- Links the pan drive of a camera gimbal to the roll drive behind the ball.
- Datum: ball centre; y back, z up.
- Pan output: face at z = 116, pointing down; flange 46 mm across and 4 mm thick, four M3 threads on a 38 mm circle.
- Roll drive: axis along y through the datum, body 60 mm across from y = 140 to its end at y = 167, with a 64 mm collar ahead of that. Three M2.5 screws on a 55 mm circle hold it from behind.
- Keep clear of the ball, radius 98 mm, and of its bezel, which reaches 107 mm from 28 mm ahead of the pan axis forward.
- Pan turns ±150°, then must stop against a fixed block on the +x side, 36 to 40 mm from the pan axis and 30 mm wide along y, its foot at z = 115.
- A 6 mm cable trunk comes down the pan shaft and splits behind it into two 12 mm loops, left and right, and a 3 mm lead that enters the roll drive from behind, 16 mm above its axis.
- Hung mass: about 3.5 kg, 3 g shocks.
- 60 a year.

The arm has to leave the pan axis level, pass over the ball and drop behind it to a cup for the roll drive. Milled from solid, most of the block would be chips. I cast it in A356 by lost wax, which needs only a small die, and machine just the seats, the holes and the cable groove.

A 54 mm disc takes the pan flange in a shallow recess. From there a 24 mm wide arm swings sideways and down to a 66 mm cup, whose 3 mm floor holds the drive's screws. At 3 g the hung mass pulls with 103 N, 150 mm ahead of the cup. That is 15 N m on the link above the cup, 11 mm thick and about 27 mm wide, or near 28 MPa.

The arm is 18 mm high at its bend, because a 14 mm hole crosses it there for both cable loops. A 6.35 mm groove underneath leads the trunk to that hole. A rib reaching 42 mm from the axis meets the fixed block. A thin finger tab sits under it.

CAD program (CadQuery, mm):

```python
"""Pan arm."""

import math
import cadquery as cq

SKIN = 3
CLEAR = {2.5: 2.9, 3: 3.4}
PAN_AT, ROLL_AT = 116, 114  # the drives' output faces
DRIVE_D = 60
DRIVE_L = 53
CUP_D = 66
CUP_Z = 28
FLANGE_D, FLANGE_T, FLANGE_WAY, FLANGE_CIRCLE = 46, 4, 14, 38
DRIVE_CIRCLE = 55
DRIVE_WAY = 16
PAN_ARM_PATH, PAN_ARM_W, PAN_ARM_HS = [(4, 10, 109), (30, 74, 104), (58, 150, 77)], 24, (11, 18, 14)
PAN_LINK, PAN_LINK_YS = [(0, CUP_D / 2), (46, 84), (70, 84), (70, 72), (27, 14), (0, 14)], (146, 157)
PAN_GROOVE, PAN_GROOVE_Z, LOOP_SOCKET = 6.35, 109, PAN_ARM_PATH[1]  # the trunk of leads lies in a groove under the arm, as far as the two cable loops
PAN_RIB = (42, 4, PAN_AT + 3)
LOOP_WAY = 14


def pan_plane(z):
    """Across the pan drive's axis, z above its output face."""
    return cq.Workplane("XY", origin=(0, 0, PAN_AT + z))


def roll_plane(z):
    """Across the roll drive's axis, z behind its output face."""
    return cq.Workplane(cq.Plane((0, ROLL_AT + z, 0), (0, 0, 1), (0, 1, 0)))


def cup():
    """The body of the cup that holds a drive."""
    return (
        roll_plane(CUP_Z)
        .circle(CUP_D / 2)
        .extrude(DRIVE_L + SKIN - CUP_Z)
        .faces("|Y")
        .edges()
        .chamfer(1)
    )


def cup_room():
    room = roll_plane(CUP_Z - 8).circle((DRIVE_D + 0.3) / 2).extrude(DRIVE_L - CUP_Z + 8)
    screws = roll_plane(DRIVE_L).polarArray(DRIVE_CIRCLE / 2, 60, 360, 3).circle(CLEAR[2.5] / 2).extrude(SKIN)
    way = roll_plane(DRIVE_L).center(DRIVE_WAY, 0).circle(3).extrude(SKIN + 1)
    return room.union(screws).union(way)


def flange_room():
    """Pilot, screw holes and cable way for a drive's output flange."""
    pilot = pan_plane(0).circle((FLANGE_D + 0.3) / 2).extrude(FLANGE_T)
    screws = pan_plane(0).polarArray(FLANGE_CIRCLE / 2, 45, 360, 4).circle(CLEAR[3] / 2).extrude(-4)
    heads = pan_plane(-4).polarArray(FLANGE_CIRCLE / 2, 45, 360, 4).circle(6.5 / 2).extrude(-12)
    way = pan_plane(0).circle(FLANGE_WAY / 2).extrude(-16)
    return pilot.union(screws).union(heads).union(way)


def pan_arm_casting():
    reach, width, top = PAN_RIB
    hub = pan_plane(-13).circle(27).extrude(14.5)
    # finger tab
    tab = pan_plane(-6).center(-31, 0).box(62, 24, 3, centered=(True, True, False)).edges("|Z").fillet(8)
    rib = pan_plane(-6).center(-reach / 2, 0).box(reach, width, top - PAN_AT + 6, centered=(True, True, False))
    sections = [
        cq.Sketch().rect(PAN_ARM_W, h).vertices().fillet(2.5).moved(cq.Location((x, z, -y)))
        for (x, y, z), h in zip(PAN_ARM_PATH, PAN_ARM_HS)
    ]
    beam = cq.Workplane("XZ").placeSketch(*sections).loft(ruled=True)
    link = (
        cq.Workplane("XZ", origin=(0, PAN_LINK_YS[0], 0))
        .polyline(PAN_LINK)
        .close()
        .extrude(PAN_LINK_YS[0] - PAN_LINK_YS[1])
        .edges("|Y and >Z")
        .fillet(5)
        .edges(cq.selectors.NearestToPointSelector((70, sum(PAN_LINK_YS) / 2, 72)))
        .fillet(20)
    )
    return hub.union(tab).union(rib).union(beam).union(link).union(cup())


groove = (
    cq.Workplane("XY", origin=(LOOP_SOCKET[0] / 2, LOOP_SOCKET[1] / 2, PAN_GROOVE_Z))
    .slot2D(
        math.hypot(LOOP_SOCKET[0], LOOP_SOCKET[1]) + PAN_GROOVE,
        PAN_GROOVE,
        math.degrees(math.atan2(LOOP_SOCKET[1], LOOP_SOCKET[0])),
    )
    .extrude(-20)
)
loop_way = cq.Workplane("YZ", origin=LOOP_SOCKET).circle(LOOP_WAY / 2).extrude(PAN_ARM_W, both=True)

arm = pan_arm_casting().cut(cup_room()).cut(flange_room()).cut(groove).cut(loop_way)

result = arm
```
